A housing is needed for the two bearings of a shuttle's wheel axle. Datum: the outer face of the 10 mm side plate it bolts to, z outward.

- Plate: 62 mm laser-cut hole, four M6 threads on a 76 circle at 45°. The unit goes in from outside.
- Bearings: sealed 6205 (25 x 52 x 15), at z = -48 to -33 and z = 17 to 32. They are pressed onto the axle first, against a shoulder between them.
- Wheel: inner face at z = 15, with a recess 66 across whose floor is at z = 38. It turns around the housing and loads the axle with 2.15 kN at z = 40.
- Inboard: a sprocket's 40 mm boss comes up to the inner bearing, and its chain runs from z = -52 inward.

The bearings must be held both ways. Quantity: 1600 a year. Floors are dry but dusty.

Everything is round, so I turn it from C45 bar and blacken it. The bore is 52 mm straight through from the wheel side to a lip at z = -48, so both bearing seats are cut in one chucking and are in line. Axle and bearings slide in together, and a circlip at z = 32 holds them against the lip.

The nose reaches into the wheel's recess, which brings the outer bearing close to the load. It carries 2.15 x 80.5 / 65 = 2.66 kN. At 62 mm diameter the nose clears the recess by 2 mm all round, and it ends 1.5 mm short of the floor. Its wall is 5 mm, or 3.5 at the circlip groove.

The flange is 92 x 8, with four 6.6 mm holes. The 61.7 mm pilot enters the plate's hole. Inboard the housing ends at z = -51, 1 mm from the chain, and the lip's 46 mm bore lets the sprocket's boss through.

The part in FreeCAD (millimetres):

```python
"""Bearing housing."""

import math
import FreeCAD as App
import Part
from FreeCAD import Vector

BODY_W = 830
WHEEL_X = 430
RECESS_DEEP = 23
BEARING_D = 52
BEARING_W = 15
OUTER_BEARING_X, INNER_BEARING_X = 432, 367  # their inner faces
HOUSING_FLANGE_D, HOUSING_FLANGE_T, HOUSING_PCD = 92, 8, 76
PILOT_D, PILOT_PLAY, PILOT_L, HOUSING_D, HOUSING_LIP_D, HOUSING_LIP = 62, 0.3, 12, 60, 46, 3
NOSE_D, NOSE_X = 62, WHEEL_X + RECESS_DEEP - 1.5
BORE_CLIP = (55, 2, 2.15)  # DIN 472 52: groove diameter, thickness, groove width
CLEAR = {3: 3.4, 4: 4.5, 5: 5.5, 6: 6.6, 8: 9, 10: 11, 12: 13.5}
EDGE = 0.5


def square_circle(pcd):
    """Four places on a bolt circle, on its diagonals."""
    return [(x * pcd / math.sqrt(8), y * pcd / math.sqrt(8)) for x in (-1, 1) for y in (-1, 1)]


def half_section(points):
    """A turned piece's half section through (radius, z)."""
    corners = [Vector(r, 0, z) for r, z in points]
    return Part.Face(Part.makePolygon(corners + corners[:1]))


HOUSING_END, HOUSING_NOSE = INNER_BEARING_X - HOUSING_LIP - BODY_W / 2, NOSE_X - BODY_W / 2
HOUSING_GROOVE = OUTER_BEARING_X + BEARING_W - BODY_W / 2


def housing_section():
    """Three runs: body and pilot, the flange's rim and the nose, and the bore."""
    flange, pilot, body, nose, bore, lip = HOUSING_FLANGE_D / 2, (PILOT_D - PILOT_PLAY) / 2, HOUSING_D / 2, NOSE_D / 2, BEARING_D / 2, HOUSING_LIP_D / 2
    face, top, seat = HOUSING_FLANGE_T, HOUSING_NOSE, HOUSING_END + HOUSING_LIP
    return ([(body - 1, HOUSING_END), (body, HOUSING_END + 1), (body, -PILOT_L - 2), (pilot, -PILOT_L), (pilot, 0), (flange - EDGE, 0), (flange, EDGE)],
            [(flange, face - EDGE), (flange - EDGE, face), (nose, face), (nose, top - EDGE), (nose - EDGE, top)],
            [(bore + 0.8, top), (bore, top - 0.8), (bore, seat), (lip, seat), (lip, HOUSING_END)])


def make_bearing_housing():
    """Its flange seats at z = 0, and its nose reaches into the wheel; two bearings lie between the lip and a circlip."""
    housing = half_section(sum(housing_section(), [])).revolve(Vector(0, 0, 0), Vector(0, 0, 1), 360)
    groove = Part.makeCylinder(BORE_CLIP[0] / 2, BORE_CLIP[2], Vector(0, 0, HOUSING_GROOVE))
    holes = [Part.makeCylinder(CLEAR[6] / 2, HOUSING_FLANGE_T + 2, Vector(x, y, -1))
             for x, y in square_circle(HOUSING_PCD)]
    return housing.cut([groove] + holes)


result = make_bearing_housing()
Part.show(result)
```
